A servo motor's position sensor and plugs lie in a room that is open to the rear, and this part closes it, to be taken off whenever they are serviced. The room's rim is about 74 mm across, its opening is 67 mm wide with screw ribs reaching down to 29.75 mm above the shaft axis, and M3 threads lie on a 65 x 34 mm grid; a 1.5 mm sponge gasket on the rim has to be held at 1 mm, and the turning shaft end stands 1.5 mm out of the rim's plane. Dust and splashing water come from outside, there is no other load, and 3,000 are made a year.

Nothing here needs a turned fit, so I want a casting that goes straight to tumbling and paint. A380 with cored screw holes gives that.

The cover is 4 mm high and hollowed to a 2 mm floor. With the 1 mm gap its inside lies 3 mm behind the rim, which leaves 1.5 mm to the shaft end. Four pads stand 1 mm proud round the screws and land on the shield, so they set the gasket's squeeze, whatever the torque on the screws.

Two lips, at top and bottom, reach 1.5 mm into the opening with about 0.4 mm of play and place the cover before a screw is in. They stop short of the sides, where the screw bosses are. The holes are countersunk, so the heads don't stand out of the rear face.

CAD program (FreeCAD, mm):

```python
"""Rear cover."""

from math import atan2, cos, hypot, pi, radians, sin, sqrt, tan

import FreeCAD as App
import Part
from FreeCAD import Vector

OUTER_DRAFT = 1
CAST_R = 0.8
CLEARANCE = {3: 3.4, 4: 4.5}
BODY, BODY_CORNER_D, BODY_EDGE_R, LENGTH = 75, 94, 1.5, 170
SEAM = 135
SHIELD_L = 30
ROOM_HALF = 33.5
ROOM_CORNER_D = 87
ROOF_RIB = 7.5  # ribs under the roof, in which the receptacles' screw holes end
BOSS_D = 7
GASKET_GAP = 1
COVER_AT = SEAM + SHIELD_L + GASKET_GAP
COVER_H, COVER_WALL, COVER_LIP, COVER_PLAY = LENGTH - COVER_AT, 2, 2.5, 0.3
COVER_SCREWS, COVER_PAD = (65, 34), 5.4
COUNTERSINK_D = 6.8
REAR_SHRINK = SHIELD_L * tan(radians(OUTER_DRAFT))


def corners_of(width, height):
    return [(i * width / 2, j * height / 2) for i, j in ((1, 1), (-1, 1), (-1, -1), (1, -1))]


COVER_HOLES = corners_of(*COVER_SCREWS)


def edges_at(part, z):
    return [e for e in part.Edges if abs(e.BoundBox.ZMin - z) < 1e-3 and abs(e.BoundBox.ZMax - z) < 1e-3]


# An outline is a list of arcs (x, y, radius, start, end), joined by lines.
def upside_down(arcs):
    return [(x, -y, r, -end, -start) for x, y, r, start, end in reversed(arcs)]


def with_left_half(arcs):
    return arcs + [(-x, y, r, pi - end, pi - start) for x, y, r, start, end in reversed(arcs)]


def corner(half, top, corner_r, radius):
    """The upper right corner: an arc about the origin, rounded into the side and the top."""
    reach = corner_r - radius
    x1, y2 = half - radius, top - radius
    y1, x2 = sqrt(reach**2 - x1**2), sqrt(reach**2 - y2**2)
    a, b = atan2(y1, x1), atan2(y2, x2)
    return [(x1, y1, radius, 0, a), (0, 0, corner_r, a, b), (x2, y2, radius, b, pi / 2)]


def outline_wire(arcs, z, inset=0):
    """The outline at height z, moved inwards by inset."""
    curves = []
    for x, y, r, start, end in arcs:
        r += -inset if end > start else inset
        curves.append([Vector(x + r * cos(a), y + r * sin(a), z) for a in (start, (start + end) / 2, end)])
    edges = []
    for curve, following in zip(curves, curves[1:] + curves[:1]):
        edges.append(Part.Arc(*curve).toShape())
        if curve[2].distanceToPoint(following[0]) > 1e-6:
            edges.append(Part.LineSegment(curve[2], following[0]).toShape())
    return Part.Wire(edges)


def tapered(arcs, z, amount, taper):
    inset = abs(amount) * tan(radians(taper))
    return Part.makeLoft([outline_wire(arcs, z), outline_wire(arcs, z + amount, inset)], True, True)


def body_outline(half, corner_d, top, radius=BODY_EDGE_R):
    """The body's section: a square with its corners on a circle."""
    lower = upside_down(corner(half, half, corner_d / 2, radius))
    return with_left_half(lower + corner(half, top, corner_d / 2, radius))


def room_outline(inset, boss, top, radius=2):
    """The opening of the resolver room, with the cover screws' bosses."""
    half = ROOM_HALF - inset
    arcs = upside_down(corner(half, half, ROOM_CORNER_D / 2 - inset, radius))
    x, boss_r = COVER_SCREWS[0] / 2, boss / 2 + inset
    dx = x - (half - radius)
    dy = sqrt((boss_r + radius) ** 2 - dx**2)
    a = atan2(dy, dx)
    for y in (-COVER_SCREWS[1] / 2, COVER_SCREWS[1] / 2):
        arcs += [
            (half - radius, y - dy, radius, 0, a),
            (x, y, boss_r, pi + a, pi - a),
            (half - radius, y + dy, radius, -a, 0),
        ]
    arcs.append((half - radius, top - inset - radius, radius, 0, pi / 2))
    return with_left_half(arcs)


def rim_outline():
    return body_outline(BODY / 2 - REAR_SHRINK, BODY_CORNER_D - 2 * REAR_SHRINK, BODY / 2)


# used as cast; z starts at the gasket face
crest = ROOM_HALF - ROOF_RIB / 2
cover = tapered(rim_outline(), 0, COVER_H, 3)
cover = cover.makeFillet(CAST_R, edges_at(cover, COVER_H))

# two lips pilot it in the rear shield
lips = tapered(
    body_outline(ROOM_HALF - COVER_PLAY, ROOM_CORNER_D - 2 * COVER_PLAY, crest - COVER_PLAY, 2), 0, -COVER_LIP, 6
)
y0 = COVER_SCREWS[1] / 2 + BOSS_D
y1 = y0 + COVER_LIP * tan(radians(6))
gap = Part.makePolygon([
    Vector(-BODY / 2, -y0, 0),
    Vector(-BODY / 2, -y1, -COVER_LIP),
    Vector(-BODY / 2, y1, -COVER_LIP),
    Vector(-BODY / 2, y0, 0),
    Vector(-BODY / 2, -y0, 0),
])
lips = lips.cut(Part.Face(gap).extrude(Vector(BODY, 0, 0)))
cover = cover.fuse(lips).removeSplitter()
cover = cover.makeFillet(0.5, [e for e in edges_at(cover, 0) if e.distToShape(lips)[0] < 0.01])

room = tapered(room_outline(COVER_WALL, COVER_PAD, crest - 1), -COVER_LIP, COVER_LIP + COVER_H - COVER_WALL, 6)
cover = cover.cut(room).removeSplitter()
cover = cover.makeFillet(CAST_R, edges_at(cover, COVER_H - COVER_WALL))

# four pads land on the rear shield, and so set the gasket's squeeze
pad_r = COVER_PAD / 2
pads = [
    Part.makeCone(pad_r, pad_r - GASKET_GAP * tan(radians(6)), GASKET_GAP, Vector(x, y, 0), Vector(0, 0, -1))
    for x, y in COVER_HOLES
]
cover = cover.multiFuse(pads).removeSplitter()

hole, head = CLEARANCE[3] / 2, COUNTERSINK_D / 2
neck = COVER_H - head + hole + 0.15
pin = Part.makeCone(hole + 0.1, hole, GASKET_GAP, Vector(0, 0, -GASKET_GAP)).multiFuse([
    Part.makeCone(hole, hole + 0.15, neck),
    Part.makeCone(hole + 0.15, head, COVER_H - neck, Vector(0, 0, neck)),
])
for x, y in COVER_HOLES:
    cover = cover.cut(pin.translated(Vector(x, y, 0)))

result = cover.removeSplitter()
Part.show(result)
```
